The crew draws this helicopter's nose cover off by hand at every battery change. Design the right half; the left mirrors it, bonded on at x = 0. Measure y forward from the mast and z from the ground.

Inside are the batteries: x to 73, y 195 to 405, z 385 to 505, with leads arching to z 560 near y 200. The frame's side plate, outer face at x = 77.5, reaches down to z 268 behind y = 222; its tip ends at y = 448. A tank starts at x = 104 behind y = 148, up to z 521.

Two posts with M4 threads end at x = 97.5, at y 114 and 144, z 540. A bulkhead bonded in at y = 430 rests on the plate's tip. A pull handle sits on the ridge at y = 322. The gearbox cover adjoins at y = 96, 102 mm half-wide.

Expect sun, chemicals and knocks. 200 a year.

This cover is handled every ten minutes or so of flying, so it should be light and tough. I form it from 3 mm ASA sheet over one tool, and trim it on the router. The half has about 1.8 times the area of its side view, so the sheet thins to 3 / 1.8 = 1.7 mm on average, close to the 1.6 mm drawn. It is made in halves because the closed belly and ridge would trap a whole nose on its tool. A slope of 0.055 lets each half release.

The shape starts at y = 96.5, leaving half of a 1 mm seam to the next cover, and closes in a rounded front at about y = 543, well ahead of the plate's tip.

Underneath, the frame comes down through the cover. A belly opening reaches 85 mm from the middle and forward to y = 228. That leaves 7.5 mm beside the plate and 6 mm ahead of it, so the nose can be drawn off forwards without catching.

Two 9 mm holes take rubber grommets at the posts, so that screws turned by hand do not bear on the bare skin.

CAD program (CadQuery, mm):

```python
"""Nose right."""

import math
import cadquery as cq

HULL = [(-486, 22.5, 537, 583, 2, 2, 560), (-462, 24, 535, 585, 2, 2, 560), (-400, 41, 497, 600, 2, 2, 551), (-330, 62, 444, 617, 1.9, 2.2, 533), (-260, 83, 402, 630, 1.9, 2.5, 512),
        (-200, 94, 384, 633, 2.1, 3.3, 500), (-130, 100, 378, 632, 2.4, 4.5, 500), (-70, 102, 378, 647, 3.4, 6, 500), (0, 102, 376, 658, 4.6, 6, 500),
        (70, 102, 368, 651, 4.2, 6, 498), (150, 102, 356, 636, 3.1, 5, 492), (225, 126, 343, 621, 2.8, 3.8, 478), (300, 136, 337, 602, 2.6, 3.5, 465),
        (400, 128, 342, 564, 2.5, 3, 445), (470, 103, 353, 522, 2.3, 2.6, 432), (490, 90, 361, 506, 2.2, 2.4, 429)]
NOSE_L, NOSE_ARC = 54, (25, 82)
BLISTERS = [(-92, 592, 66, 44, 12), (190, 550, 56, 40, 9), (240, 540, 24, 42, -4)]  # y, z, half length, half height, rise
SKIN, DRAFT, SEAM = 1.6, 0.055, 0.5
HALVES_APART = 0.2
NOSE_Y = 96
BELLY_X = 85
BELLY_Y = (-216, 228)
BELLY_Z = (435, 383)
COVER_POSTS = [(-200, 468), (-75, 540), (74, 540), (114, 540), (144, 540)]
GROMMET = dict(hole=9, d=11, lip=2.5)


def polar(r, degrees):
    return r * math.cos(math.radians(degrees)), r * math.sin(math.radians(degrees))


def between(rows, station):
    """The row at a station, on curves that pass through the given rows and never overshoot them."""
    k = min(max(sum(r[0] <= station for r in rows) - 1, 0), len(rows) - 2)
    rate = lambda i: [(v - u) / (rows[i + 1][0] - rows[i][0]) for u, v in zip(rows[i], rows[i + 1])]
    slope = lambda i: [2 * p * q / (p + q) if p * q > 0 else 0 for p, q in zip(rate(max(i - 1, 0)), rate(min(i, len(rows) - 2)))]
    h = rows[k + 1][0] - rows[k][0]
    t = (station - rows[k][0]) / h
    return [(1 + 2 * t) * (1 - t) ** 2 * a + t * (1 - t) ** 2 * h * p + t * t * (3 - 2 * t) * b + t * t * (t - 1) * h * q for a, b, p, q in zip(rows[k], rows[k + 1], slope(k), slope(k + 1))]


NOSE_STATION = HULL[-1][0] + 100


def hull_point(station, angle):
    """A point of the covers' right side. Angles go from the keel (-90) to the ridge (90), and on into the forming tool's skirt; stations beyond the last row run round the nose."""
    last = HULL[-1][0]
    y, half, bottom, top, above, below, mid = between(HULL, min(station, last))
    share = max(station - last, 0) / (NOSE_STATION - last)
    if share:
        start, now = (math.radians(NOSE_ARC[0] + (NOSE_ARC[1] - NOSE_ARC[0]) * k) for k in (0, share))
        shrink = math.cos(now) / math.cos(start)
        y, half, bottom, top = last + NOSE_L * (math.sin(now) - math.sin(start)) / (1 - math.sin(start)), half * shrink, mid + (bottom - mid) * shrink, mid + (top - mid) * shrink
    c, s = polar(1, angle)
    high, full = (top - mid, above) if s > 0 else (mid - bottom, below)
    r = (abs(c) ** full + abs(s) ** full) ** (-1 / full) if c > 0 else 1 / abs(s)
    x = half * r * c
    z = mid + (high - DRAFT * x) * r * s
    swell = sum(rise * max(0, 1 - ((y - y0) / long) ** 2 - ((z - z0) / tall) ** 2) ** 2 for y0, z0, long, tall, rise in BLISTERS)
    return cq.Vector(x + swell * c, y - DRAFT * x * share, z + swell * s)


def hull_section(station, inset, flat):
    points = []
    for angle in range(-105, 106, 5):
        normal = (hull_point(station + 1, angle) - hull_point(station - 1, angle)).cross(hull_point(station, angle + 1) - hull_point(station, angle - 1)).normalized()
        points.append(hull_point(station, angle) - normal * inset)
    if flat:  # an end of the loft is plane
        plane = cq.Plane(origin=points[len(points) // 2], normal=(DRAFT * (station == NOSE_STATION), 1, 0))
        points = [p.projectToPlane(plane) for p in points]
    return cq.Wire.assembleEdges([cq.Edge.makeSpline(points, parameters=list(range(len(points)))), cq.Edge.makeLine(points[-1], points[0])])


def hull(first, last, inset=0):
    """The right half of the covers between two stations, solid; with the skin as inset, the forming tool."""
    count = round((last - first) / 11)
    sections = [hull_section(first + (last - first) * k / count, inset, k in (0, count)) for k in range(count + 1)]
    return cq.Workplane(obj=cq.Solid.makeLoft(sections))


NOSE = (70, NOSE_STATION), [(NOSE_Y + SEAM, 320), (600, 320), (600, 680), (NOSE_Y + SEAM, 680)]
COVER_HOLES = {"fairing": COVER_POSTS[:1], "cowl": COVER_POSTS[1:3], "nose": COVER_POSTS[3:]}


def cover_half(cover, posts):
    stations, side_view = cover
    outside, room = hull(*stations), hull(*stations, SKIN)
    side = cq.Workplane("YZ", origin=(HALVES_APART / 2, 0, 0)).polyline(side_view).close().extrude(200)
    holes = cq.Workplane("YZ", origin=(60, 0, 0)).pushPoints(posts).circle(GROMMET["hole"] / 2).extrude(60)
    return outside.intersect(side).cut(room).cut(holes)


def belly_opening(y0, y1):
    return (
        cq.Workplane("XY", origin=(0, (y0 + y1) / 2, BELLY_Z[1]))
        .rect(2 * BELLY_X, y1 - y0)
        .extrude(-100)
        .edges("|Z")
        .fillet(12)
    )


def make_nose_right():
    return cover_half(NOSE, COVER_HOLES["nose"]).cut(belly_opening(0, BELLY_Y[1]))


result = make_nose_right()
```
